Each propeller of our small drone is clamped onto its motor by one screw, and this part spreads the screw's force over the hub. It turns at up to 18,000 rpm, so it must run true. The propeller pulls up on it with about 2 N at most.

Take the hub's flat top as the datum. That face is 8.6 mm across. The hole in it is round with two flats: 5.05 mm with flats at 4.05, or 5.65 mm with flats at 3.55, depending on the hand. One part must serve both. The motor's post ends 0.4 mm below the datum and has an M2 thread 5 mm deep. The screw is an ISO 10642 M2 × 6 with a 90° countersunk head, to lie flush.

Users undo it to change propellers. We need 120,000 a year.

At 18,000 rpm the hole, the countersink and the outside must share one axis. Turning cuts them all in one clamping, from 6061-T6 bar. Aluminium also keeps its shape under a tight screw, where a plastic cap would creep and let the clamp go slack.

The outside is 6.6 mm, which overlaps the larger hole by almost 0.5 mm all round and more over the flats. It stays well within the hub's flat top.

The cap is 1.45 mm high. A 4.5 mm countersink takes the screw's head flush and leaves 0.3 mm of straight 2.2 mm hole below it. The screw then reaches 6 − 1.45 − 0.4 = 4.15 mm into the post, so it clamps before it meets the end of the thread. A 0.4 mm chamfer takes the sharp edge off the top for the user's fingers.

The part in build123d (millimetres):

```python
"""Hub cap."""

from functools import cache
from math import radians, tan
from build123d import *

RIB_DRAFT = 0.6
CAP_D = 6.6
CAP_HEIGHT = 1.45
CAP_HOLE_D, CAP_SINK_D, CAP_EDGE = 2.2, 4.5, 0.4  # countersink for ISO 10642 M2


def peg(x, y, d, z0, z1, draft=RIB_DRAFT):
    """A round boss or core pin, d across at z0, that narrows toward z1 (widens, with a negative draft)."""
    plane, long = Plane((x, y, z0), z_dir=(0, 0, z1 - z0)), abs(z1 - z0)
    return Solid.make_cone(d / 2, d / 2 - long * tan(radians(draft)), long, plane) if draft else Solid.make_cylinder(d / 2, long, plane)


@cache
def make_hub_cap():
    with BuildPart() as cap:
        add(peg(0, 0, CAP_D, 0, CAP_HEIGHT, 0))
        chamfer(cap.edges().sort_by(Axis.Z)[-1], CAP_EDGE)
        with Locations((0, 0, CAP_HEIGHT)):
            CounterSinkHole(CAP_HOLE_D / 2, CAP_SINK_D / 2, counter_sink_angle=90)
    return cap.part


result = make_hub_cap()
```
